A latch plate in a breaker turns on a pin and needs a light spring to bring it back to rest after each trip.

Set-up along the pin, from the latch's centre plane: the latch's face is at 1.52 mm, a fixed side plate runs from 18.0 to 19.52 mm. Between them a sleeve of 6.35 mm diameter covers the pin.

Anchorage: a 1.6 mm hole in each plate, both 8.86 mm from the pin's axis. Seen from the side plate, the latch's hole lies 134° anticlockwise from the other. The latch turns 5.5° anticlockwise from there when it trips.

Torque: at least 2 N·mm at the end of that turn, over and above the latch's weight. The breaker hangs upright, and the latch's 15 g lie 15 mm in front of the pin, which pulls it toward the trip with 2.2 to 2.3 N·mm. That makes 4.2 N·mm at the end of the turn, and at rest at least 3 N·mm, to bring the latch all the way back. The pivot is greased and nothing else resists the return. At rest, the lever that the latch catches stops it. The torque should stay light, since the trip works against it.

5,000 operations, dry air. 60,000 springs a year.

A torsion coil round the sleeve uses room that is free anyway, and toes in the two holes hold it without any other part.

I wind 0.8 mm spring wire on a mean diameter of 7.6 mm, 20° short of seven turns. The 6.8 mm bore narrows to 6.73 mm as the fitted spring is wound up, which still leaves 0.19 mm round the sleeve. At 1.8 mm pitch the turns do not rub, and the coil is 13.4 mm long over the wire. The rate is 206,000 × 0.8⁴/(64 × 7.6 × 6.94) = 25.0 N·mm per radian, so 5.5° of winding gives about 2.4 N·mm.

Each leg runs 8 mm off the coil, which puts its toe 8.86 mm from the axis. The toes reach 1.2 to 1.3 mm into the plates. They rest on the holes' near edges, but both push the coil the same way, until its bore meets the sleeve, at most 0.225 mm on. That takes up no more than 2 × 0.225 × 8/8.86² = 0.046 radian, or 2.6°. It is wound left-handed, so that the latch's turn closes the coil.

The missing 20° are the preload. With seven full turns the free toes stand 129° apart, just as far as the holes' near edges, and only 2.9° of the latch's turn wind the spring. It then gives nothing at rest, where 3 N·mm are needed, and 1.3 of the 4.2 N·mm at the end of the turn, so the latch hangs down after a trip and cannot catch again.

Wound 20° short, the free toes stand 109° apart, and the fitter turns the outer one about 20° clockwise, seen from the side plate, to reach its hole. That leaves 20 − 2.6 = 17.4° of winding at rest, for about 7.6 N·mm, and 22.9° at the end of the turn, for 10 N·mm. Both are more than twice the need, and the trip has to work against them, but there is still more than 3.6 N·mm at rest if the winding is 9° out.

The model, in CadQuery:

```python
"""Latch spring, in its free form. Its toes are wound 20 degrees further apart to fit, which preloads it.

z runs along the pin toward the side plate; z = 0, where the coil starts, lies 3.4 mm from the latch's centre plane.
"""

import cadquery as cq

COIL_WIRE = 0.8
COIL_R = 3.8
COIL_PITCH = 1.8
COIL_TURNS = 7
COIL_SHORT = 20  # degrees by which the free coil falls short of its turns, for the preload
COIL_LEG = 8
COIL_BEND = 1.2
COIL_TOE = 2


def coil_path():
    """The latch spring's wire: a toe in the latch, a leg, the coil, a leg, and a toe in the side plate."""
    rise, reach = COIL_PITCH * COIL_TURNS, COIL_BEND + COIL_TOE
    coil = cq.Wire.makeHelix(rise / (COIL_TURNS - COIL_SHORT / 360), rise, COIL_R, lefthand=True)
    side = cq.Workplane("YZ", origin=(COIL_R, 0, 0))
    lower = (
        side.moveTo(COIL_LEG, -reach)
        .lineTo(COIL_LEG, -COIL_BEND)
        .tangentArcPoint((-COIL_BEND, COIL_BEND))
        .lineTo(0, 0)
        .wire()
        .val()
    )
    upper = (
        cq.Workplane("YZ", origin=(COIL_R, 0, 0))
        .moveTo(0, rise)
        .lineTo(COIL_BEND - COIL_LEG, rise)
        .tangentArcPoint((-COIL_BEND, COIL_BEND))
        .lineTo(-COIL_LEG, rise + reach)
        .wire()
        .rotate((0, 0, 0), (0, 0, 1), COIL_SHORT)  # to the coil's end
        .val()
    )
    return cq.Wire.assembleEdges(lower.Edges() + coil.Edges() + upper.Edges())


path = coil_path()
result = (
    cq.Workplane("XY", origin=(COIL_R, COIL_LEG, -COIL_BEND - COIL_TOE))
    .circle(COIL_WIRE / 2)
    .sweep(path, transition="transformed")
)
```
